The vacuum chamber of a benchtop plasma cleaner is held at its front by the cabinet. Its rear end hangs above a sheet-metal deck and needs a support.

Take the deck's top and the chamber's upright rear face as datums, and measure sideways from the chamber's middle.

- Chamber: the lower edge of its rear wall is 40.5 mm above the deck. The wall has two M4 threads, 7.5 mm deep, 52.5 mm above the deck and 15 mm either side.
- Deck: two M4 nuts, 17 mm behind the rear face and 35 mm either side.
- Above: two 19 mm port tubes leave the wall 76.5 mm over the deck. Stay below 65 mm.

The chamber is welded, so its threads may be 0.5 mm out of place. Loaded, it weighs about 11 kg, of which the rear carries some 60 N. The support is fitted from behind once the chamber is in. The air is dry; the wall reaches 75 °C. Yearly quantity: 200.

Two faces at right angles have to be joined, under a small load, 200 times a year. A folded angle does that with one bend. I cut it by laser from 2 mm galvanised steel, which needs no paint in dry air.

The upright leg is 60 mm high. That covers the threads at 52.5 mm and stays under the port tubes. The foot is 28 mm deep and points backward, away from the chamber, so all four screws can be reached from behind.

The angle is 100 mm wide, to take in the deck's nuts, which are 70 mm apart. The weight runs down the leg almost straight into the deck: 60 N on 100 x 2 mm is 0.3 MPa.

All four holes are 5 mm for M4 screws. They allow 0.5 mm in any direction, so the bracket settles to the welded chamber and doesn't pull it out of place.

The part in FreeCAD (millimetres):

```python
"""Chamber bracket."""

import math

import FreeCAD as App
import Part
from FreeCAD import Vector

FRONT = Vector(0, -1, 0)

CLEAR = {2.5: 2.9, 3: 3.4, 4: 4.5, 5: 5.5, 6: 6.6}  # ISO 273
HEIGHT = 480
FOOT_H = 15
TUBE = 22
INNER_H = HEIGHT - 2 * TUBE
TOP_Z = FOOT_H + HEIGHT
LOWER_H = 190
UPPER_H = INNER_H - LOWER_H - TUBE
UPPER_Z = TOP_Z - TUBE - UPPER_H / 2
BEARER_Z = 245
PLATE = 1.5  # thickness of the deck's sheet
DECK_Z = BEARER_Z + PLATE
BACK_HOLES = [(-15, -62), (15, -62)]
BRACKET_W, BRACKET_H, BRACKET_T, BRACKET_FOOT, BRACKET_FEET = 100, 60, 2, 28, [(-35, 17), (35, 17)]


def angle_section(x, height, foot, t, r):
    """Face of an L-shaped sheet at x, with inner bend radius r."""
    c = r + t
    outer_mid = c - c * math.sqrt(0.5)
    inner_mid = c - r * math.sqrt(0.5)
    edges = [
        Part.LineSegment(Vector(x, 0, height), Vector(x, 0, c)),
        Part.Arc(Vector(x, 0, c), Vector(x, outer_mid, outer_mid), Vector(x, c, 0)),
        Part.LineSegment(Vector(x, c, 0), Vector(x, foot, 0)),
        Part.LineSegment(Vector(x, foot, 0), Vector(x, foot, t)),
        Part.LineSegment(Vector(x, foot, t), Vector(x, c, t)),
        Part.Arc(Vector(x, c, t), Vector(x, inner_mid, inner_mid), Vector(x, t, c)),
        Part.LineSegment(Vector(x, t, c), Vector(x, t, height)),
        Part.LineSegment(Vector(x, t, height), Vector(x, 0, height)),
    ]
    return Part.Face(Part.Wire([e.toShape() for e in edges]))


rise = UPPER_Z - DECK_Z
section = angle_section(-BRACKET_W / 2, BRACKET_H, BRACKET_FOOT, BRACKET_T, BRACKET_T)
bracket = section.extrude(Vector(BRACKET_W, 0, 0))

hole_r = (CLEAR[4] + 0.5) / 2
holes = [Part.makeCylinder(hole_r, BRACKET_T, Vector(x, 0, rise + y), -FRONT) for x, y in BACK_HOLES]
holes += [Part.makeCylinder(hole_r, BRACKET_T, Vector(x, y, 0)) for x, y in BRACKET_FEET]
bracket = bracket.cut(holes)

result = bracket
Part.show(result)
```
